- Fixed part of a small brushless motor with an outer rotor. It joins stator, bearings and a drone's arm.
- Heights count from the arm's top face.
- Arm: three M3 x 8 screws from below on a 16 mm circle at 90 degrees, through 5 mm of arm. The fourth foot overhangs the arm and has no screw.
- Stator: 11 mm bore, 7 mm high, underside at 7.5 mm. Its copper hangs down to 5.4 mm over the feet. Three phase wires, 1.7 mm thick, leave between two feet, from 8 mm off the axis outward, and reach down to 4.15 mm.
- Two ball bearings, 4 x 9 x 4 mm: the lower from 2.3 mm up, the upper ending at 15.5 mm. The shaft's washer and end screw sit under the lower one and need room.
- Thrust pulls the shaft up with 15 N through the lower bearing; landings push it down through the upper. Torque 0.2 N m.
- The windings may heat it by 100 °C.
- 1,200 a year; light, as four fly on each craft.

Both bearings and the stator must share one axis, so the base is turned from 7075 bar. The feet and the hollow webs between them are then milled, and it is anodised.

The bearing seats open outward and end at shoulders, with a 7.8 mm bore between. Thrust presses the lower bearing up against its shoulder, and a landing presses the upper one down on its own, so no adhesive carries these loads.

Warmed by 100 °C, a 9 mm aluminium seat outgrows the steel ring by about 0.01 mm, and a light press would let go. The seats are therefore 9.02 mm, for retaining compound.

The tube is 10.96 mm outside, a glue fit in the stator, with walls of 0.97 mm. A shoulder at 7.5 mm sets the stator's height.

The feet are 5 mm high. The screws enter them by 3 mm and end 2.4 mm short of the copper above them, so a correct screw cannot pierce a winding.

The model, in build123d:

```python
"""Motor base."""

from math import cos, radians, sin, sqrt
from build123d import *

MOTOR_PCD = 16
FOOT_D, FOOT_H, WEB_R, SHOULDER_R = 5.2, 5, 7.5, 6.3
STATOR_Z = 7.5
STATOR_BORE = 11
TUBE_TOP, TUBE_BORE = 15.5, 7.8
BEARING_D = 9
BEARING_W = 4
SEAT_BOND = 0.02
BEARING_SEAT_D = BEARING_D + SEAT_BOND  # the outer rings are bonded with retaining compound for 175 C: hot aluminium lets go of a press
BEARING_ZS = (2.3, TUBE_TOP - BEARING_W)
BOND = 0.04  # glue line, on the diameter
LEAD_IN = 0.3


def turned(x, y, angle):
    a = radians(angle)
    return x * cos(a) - y * sin(a), x * sin(a) + y * cos(a)


def section(*points):
    """The half section (radius, z) of a round piece."""
    with BuildSketch(Plane.XZ) as face:
        Polygon(*points, align=None)
    return face.sketch


def motor_feet():
    """Four round feet, joined by hollow webs."""
    foot, r = MOTOR_PCD / 2 / sqrt(2), FOOT_D / 2
    x, y = foot + r * sqrt(1 - (foot / (r + WEB_R)) ** 2), foot * WEB_R / (r + WEB_R)
    with BuildSketch() as feet:
        with BuildLine():
            for a in range(0, 360, 90):
                RadiusArc(turned(x, -y, a), turned(x, y, a), WEB_R)
                ThreePointArc(turned(x, y, a), turned(MOTOR_PCD / 2 + r, 0, a + 45), turned(y, x, a))
        make_face()
    return feet.sketch


seat, bore, tube, c = BEARING_SEAT_D / 2, TUBE_BORE / 2, (STATOR_BORE - BOND) / 2, LEAD_IN
low, high = BEARING_ZS[0] + BEARING_W, BEARING_ZS[1]
with BuildPart() as base:
    extrude(motor_feet(), amount=FOOT_H, dir=(0, 0, 1))
    revolve(section((0, FOOT_H), (SHOULDER_R, FOOT_H), (SHOULDER_R, STATOR_Z), (tube, STATOR_Z), (tube, TUBE_TOP - c), (tube - c, TUBE_TOP), (0, TUBE_TOP)), Axis.Z)
    revolve(section((0, 0), (seat + c, 0), (seat, c), (seat, low), (bore, low), (bore, high), (seat, high), (seat, TUBE_TOP - c), (seat + c, TUBE_TOP), (0, TUBE_TOP)), Axis.Z, mode=Mode.SUBTRACT)
    with PolarLocations(MOTOR_PCD / 2, 4, start_angle=45):
        Hole(3 / 2)  # M3

result = base.part
```
